Design the see-through bottom half of a stackable robot module: two per robot, 20,000 a year. Heights are from its underside, angles from its index notch.

The 65 mm face below has ring grooves 2.6 wide at radii 27.7, 20.7 and 24.2, with pockets 9.7 long and 2.15 deep at 0, 120 and 240°. It must seat one way only. Twelve 1.5 mm pins pass through on radius 14.1, every 30° from 15°. A 60 mm board rests at 3.5; its 10 by 16 radio, at 0°, radius 22.6, hangs to 1.3. The upper case meets this one at 3.85, with M2 screws at radius 15.5, 90 and 270°. Magnets, 3 long, stepped from 2.6 to 2, sit at radius 30.5, at 60, 180 and 300°, and must never escape. An M6 bolt squeezes the middle with 170 N; one module also holds its nut on a 16 by 1.6 washer.

Clear and tough means polycarbonate, from a polished mould parted at the rim. The floor is 1.2 mm thick and the wall 1.25 mm.

Three tabs, 2 mm high and 2.3 wide, stand at the three radii. Each rides in its own groove and drops only into its own pocket, so there is one way to seat the module.

The magnets' holes are stepped like the magnets, with the wide end to the inside. A magnet comes flush with the face but can't pass through it.

The bolt's squeeze goes through an 18.8 mm hub under the board, wider than the 14 mm index recess in the face. Its top ring has 54 mm², so 170 N gives about 3 MPa. A 16.2 mm seat in the hub takes the washer, which bridges the recess.

The floor is thinned by 0.15 mm under the radio. Three lugs rise 1 mm above the rim and centre the board and the upper case.

The model, in CadQuery:

```python
"""Module lower case."""

import math
import cadquery as cq

DRAFT = 1.0
LEAD = 0.3  # lead-in of the small holes
M2_CLEAR = 2.2
M2_HEAD = 4.4
BOLT_CLEAR = 6.7
WASHER_D = 16.0
WASHER_Z = 1.8
MODULE_R, MODULE_HEIGHT, CASE_WALL, CASE_EDGE = 32.5, 7.7, 1.2, 0.4
SPLIT_Z = MODULE_HEIGHT / 2
DISC_R = 30.0
DISC_Z = 3.5
DISC_THICK = 0.8
RADIO_X, RADIO_WIDTH, RADIO_LENGTH = 22.6, 10.0, 16.0  # Raytac MDBT42Q
DISC_TOP = DISC_Z + DISC_THICK
CONTACTS, CONTACT_R, CONTACT_ANGLE = 12, 14.1, 15
BARREL_CLEAR = 1.9
TABS = ((27.7, 0), (20.7, 120), (24.2, 240))  # radius and angle of each tab, groove and pocket
TAB_WIDTH = 2.3
TAB_LENGTH = 9.5
TAB_HEIGHT = 2.0
CASE_SCREW_R, CASE_SCREW_ANGLE, CASE_SCREW_Z = 15.5, 90, 1.8
MAGNET_R, MAGNET_ANGLE, MAGNET_D, MAGNET_LENGTH = 30.5, 60, 2.0, 3.0
MAGNET_NOSE, MAGNET_STEP_D, MAGNET_BOSS, MAGNET_BOSS_R = 1.4, 2.6, 4.4, 30.1  # the step lies behind the face
RECESS_D = 14.0
RECESS_DEPTH = 0.4
NOTCH_D = 2.0
CASE_HUB_D = 18.8  # wider than the recess, so that the bolt's pull goes straight through each module


def lean(height, draft=DRAFT):
    return abs(height) * math.tan(math.radians(draft))


def polar(radius, angle):
    return radius * math.cos(math.radians(angle)), radius * math.sin(math.radians(angle))


def ring_of(radius, count, start=0):
    return [polar(radius, start + k * 360 / count) for k in range(count)]


CONTACT_PLACES = ring_of(CONTACT_R, CONTACTS, CONTACT_ANGLE)
CASE_SCREW_PLACES = ring_of(CASE_SCREW_R, 2, CASE_SCREW_ANGLE)
MAGNET_PLACES = ring_of(MAGNET_R, 3, MAGNET_ANGLE)
MAGNET_BOSS_PLACES = ring_of(MAGNET_BOSS_R, 3, MAGNET_ANGLE)


def turned(*profile, arc=360, angle=0):
    """An outline of (r, z) points, revolved about z. A partial arc is centred on the angle."""
    body = cq.Workplane("XZ").polyline(profile).close().revolve(arc, (0, 0, 0), (0, 1, 0))
    return body.rotate((0, 0, 0), (0, 0, 1), angle - arc / 2) if arc < 360 else body


def post(d, tip, root):
    """A boss or a core pin: d across at the height tip, and wider by its draft toward root."""
    return turned((0, tip), (d / 2, tip), (d / 2 + lean(root - tip), root), (0, root))


def led_in(d, end, mouth, past=0):
    """A hole, d across at the height end, with a lead-in at its mouth, and as wide as that for so far past the mouth."""
    r = d / 2 + lean(mouth - end)
    profile = [(0, end), (d / 2, end), (r, mouth - LEAD), (r + LEAD, mouth)]
    if past:
        profile.append((r + LEAD + lean(past), mouth + past))
    return turned(*profile, (0, mouth + past))


def placed(body, places):
    return cq.Workplane("XY").pushPoints(places).eachpoint(body.val())


def tab(radius, angle):
    """A locating tab on the underside, of its full size at the face."""
    root = TAB_WIDTH / 2
    tip = root - lean(TAB_HEIGHT)
    length = TAB_LENGTH - 2 * lean(TAB_HEIGHT)
    return turned(
        (radius - tip, -TAB_HEIGHT), (radius + tip, -TAB_HEIGHT), (radius + root, 0), (radius - root, 0),
        arc=math.degrees(length / radius), angle=angle,
    )


def case_cup():
    """A floor with a wall that reaches the split."""
    return (
        post(2 * (MODULE_R - lean(SPLIT_Z)), 0, SPLIT_Z)
        .faces("<Z").edges().fillet(CASE_EDGE)
        .cut(post(2 * (MODULE_R - CASE_WALL - 0.1), CASE_WALL, SPLIT_Z))
    )


def magnet_holes():
    """Each magnet goes in from inside. Its nose comes flush with the face, and its step can't pass."""
    nose, wide = MAGNET_D / 2 + 0.05, MAGNET_STEP_D / 2 + 0.05
    hole = turned(
        (0, 0), (nose, 0), (nose, MAGNET_NOSE), (wide, MAGNET_NOSE),
        (wide, MAGNET_LENGTH), (wide + 0.1, SPLIT_Z), (0, SPLIT_Z),
    )
    return placed(hole, MAGNET_PLACES)


def bottom_face():
    """The underside of a module: three tabs, twelve pin holes, the index recess, and bosses for magnets and screws."""
    case = case_cup()
    for radius, angle in TABS:
        case = case.union(tab(radius, angle))
    return (
        case
        .union(placed(post(MAGNET_BOSS, SPLIT_Z, CASE_WALL), MAGNET_BOSS_PLACES))
        .union(placed(post(M2_HEAD + 1.6, DISC_Z, CASE_WALL), CASE_SCREW_PLACES))
        .cut(placed(led_in(BARREL_CLEAR, 0, CASE_WALL, past=DISC_Z - CASE_WALL), CONTACT_PLACES))
        .cut(magnet_holes())
        .cut(post(RECESS_D, RECESS_DEPTH, 0))
        .cut(post(NOTCH_D, RECESS_DEPTH, 0).translate((RECESS_D / 2 + 0.3, 0, 0)))
    )


def make_lower_case():
    # The hub carries the board and seats the stack nut's washer, which bridges the recess; three lugs centre the board and the case above
    case = (
        bottom_face()
        .union(post(CASE_HUB_D, DISC_Z, CASE_WALL))
        .cut(led_in(WASHER_D + 0.2, WASHER_Z, DISC_Z))
    )

    # room for the radio
    radio = (
        cq.Workplane("XY", origin=(RADIO_X, 0, CASE_WALL - 0.15))
        .placeSketch(cq.Sketch().rect(RADIO_WIDTH + 1, RADIO_LENGTH + 1).vertices().fillet(1))
        .extrude(0.15, taper=-DRAFT)
    )
    case = case.cut(radio)

    inner = MODULE_R - CASE_WALL - 0.15
    for k in range(3):
        case = case.union(turned(
            (DISC_R + 0.15, CASE_WALL), (inner + 0.5, CASE_WALL), (inner + 0.5, SPLIT_Z),
            (inner, SPLIT_Z), (inner - 0.2, SPLIT_Z + 1), (DISC_R + 0.22, SPLIT_Z + 1),
            arc=10, angle=MAGNET_ANGLE + 30 + k * 120,
        ))

    return (
        case
        .cut(post(BOLT_CLEAR, 0, DISC_TOP))
        .cut(placed(post(M2_HEAD, CASE_SCREW_Z, 0), CASE_SCREW_PLACES))
        .cut(placed(post(M2_CLEAR, CASE_SCREW_Z, DISC_Z), CASE_SCREW_PLACES))
    )


result = make_lower_case()
```
